- Inner side of the left arm's cover on a robot waiter. It holds the cover, about 0.4 kg, on the shoulder and closes it.
- Datum: shoulder axis; y backwards, z up.
- Cover: a box of 1.5 mm sheet, open on this side and at the front. Outside outline: (−256, −11), (−123, 1), (14, 54), (49, 39), (49, −46), (−82, −98), (−256, −103).
- Shoulder: a 56 mm spigot, 4 mm high, and three M5 screws on a 68 mm circle, one at the top.
- 2.9 mm tapping screws come down through the cover's top, 9 mm in from the lid's outside: 26 and 120 mm from the front end, and 72 mm up the second slope.
- A wrist plug takes two more through this side, at (−249, −24) and (−249, −90).
- Guests may knock the arm. 150 a year.

The lid is the cover's only hold on the shoulder, so it is 3 mm thick where the box needs just 1.5 mm. It is laser-cut from aluminium, folded and painted.

Its outline runs 1.8 mm inside the box's outside. It therefore sits within the 1.5 mm sheet with 0.3 mm to spare, and the box covers its edge. A 56.3 mm hole drops over the shoulder's spigot and centres the arm. Three 5.5 mm holes take the M5 screws.

Five tabs, 16 mm wide, fold inwards and lie against the inside of the box. The three upper ones have 2.4 mm pilot holes, and their 3 mm thickness gives the tapping screws enough to bite. The 2.2 mm that suits thin sheet would barely clear the screw's 2.18 mm core, so in 3 mm aluminium a screw might jam or snap. The holes are drilled after folding and painting, as their edges are only 1.8 mm from the bend. The two lower ones have no screws: they steady the box from below and leave its underside clean. Two 3.2 mm holes at the front pass the wrist plug's screws.

The part in CadQuery (millimetres):

```python
"""Left arm lid."""

import math
import cadquery as cq

PILOT = 2.4  # for tapping screws 2.9 in the 3 mm tabs; drilled after folding and painting
CLEAR = 3.2
ARM_W = 76
ARM_T = 1.5
LID_T = 3  # the inner side carries the box on the stub
ARM_END = -256
ARM_TOP = [(ARM_END, -11), (-123, 1), (14, 54), (49, 39), (49, -46)]
ARM_BOTTOM = [ARM_TOP[-1], (-82, -98), (ARM_END, -103)]
LID_TABS = [(0, 26), (0, 120), (1, 72), (4, 80), (5, 90)]  # side of the profile and distance along it
LID_TAB_W = 16
LID_TAB_L = 16
LID_SCREW_IN = 9
STUB_SPIGOT = 56
STUB_PCD = 68
CUFF_PLUG = 14
CUFF_SCREWS = (-24, -90)


def polar(r, *angles):
    return [(r * math.cos(math.radians(a)), r * math.sin(math.radians(a))) for a in angles]


STUB_HOLES = polar(STUB_PCD / 2, 90, 210, 330)


def beside(points, gap):
    """The line that runs that far to the right of the points."""
    points = [cq.Vector(*p) for p in points]
    rights = [(b - a).normalized().cross(cq.Vector(0, 0, 1)) for a, b in zip(points, points[1:])]
    return [p + (a + b) * (gap / (1 + a.dot(b))) for p, a, b in zip(points, rights[:1] + rights, rights + rights[-1:])]


ARM_PROFILE = [*ARM_TOP, *ARM_BOTTOM[1:]]


def lid_tab(k, along):
    """A place on the outside of the arm's profile, at the lid: X across the arm, Z out of it."""
    a, b = (cq.Vector(0, *p) for p in ARM_PROFILE[k:k + 2])
    way = (b - a).normalized()
    return cq.Plane(
        origin=a + way * along - cq.Vector(ARM_W / 2, 0, 0),
        xDir=cq.Vector(1, 0, 0),
        normal=cq.Vector(1, 0, 0).cross(way),
    )


CUFF_HOLES = [(ARM_END + CUFF_PLUG / 2, z) for z in CUFF_SCREWS]

outline = [
    (max(p.x, ARM_END) if 0 < k < len(ARM_PROFILE) - 1 else ARM_END, p.y)
    for k, p in enumerate(beside(ARM_PROFILE, ARM_T + 0.3))
]
lid = (
    cq.Workplane("YZ", origin=(-ARM_W / 2, 0, 0))
    .polyline(outline)
    .close()
    .extrude(LID_T)
    .edges("|X")
    .filter(lambda e: e.Center().y > ARM_END + 1)
    .fillet(2 * ARM_T)
)
holes = (
    cq.Workplane("YZ", origin=(-ARM_W / 2, 0, 0))
    .circle(STUB_SPIGOT / 2 + 0.15)
    .pushPoints(STUB_HOLES)
    .circle(2.75)
    .pushPoints(CUFF_HOLES)
    .circle(CLEAR / 2)
    .extrude(LID_T)
)
lid = lid.cut(holes)

for tab in LID_TABS:
    notch = (
        cq.Workplane(lid_tab(*tab))
        .rect(4 * LID_T, LID_TAB_W + 2 * LID_T)
        .extrude(-(ARM_T + 2.5 * LID_T))
    )
    # the bend has an inner radius of one thickness
    bent = (
        cq.Workplane(lid_tab(*tab))
        .transformed(rotate=(90, 0, 0))
        .moveTo(0, -ARM_T - 3 * LID_T)
        .lineTo(0, -ARM_T - 2 * LID_T)
        .tangentArcPoint((2 * LID_T, 2 * LID_T))
        .lineTo(LID_TAB_L, -ARM_T)
        .lineTo(LID_TAB_L, -ARM_T - LID_T)
        .lineTo(2 * LID_T, -ARM_T - LID_T)
        .tangentArcPoint((-LID_T, -LID_T))
        .lineTo(LID_T, -ARM_T - 3 * LID_T)
        .close()
        .extrude(LID_TAB_W / 2, both=True)
    )
    lid = lid.cut(notch).union(bent)

for tab in LID_TABS[:3]:
    screw = (
        cq.Workplane(lid_tab(*tab))
        .center(LID_SCREW_IN, 0)
        .circle(PILOT / 2)
        .extrude(-(ARM_T + LID_T))
    )
    lid = lid.cut(screw)

result = lid
```
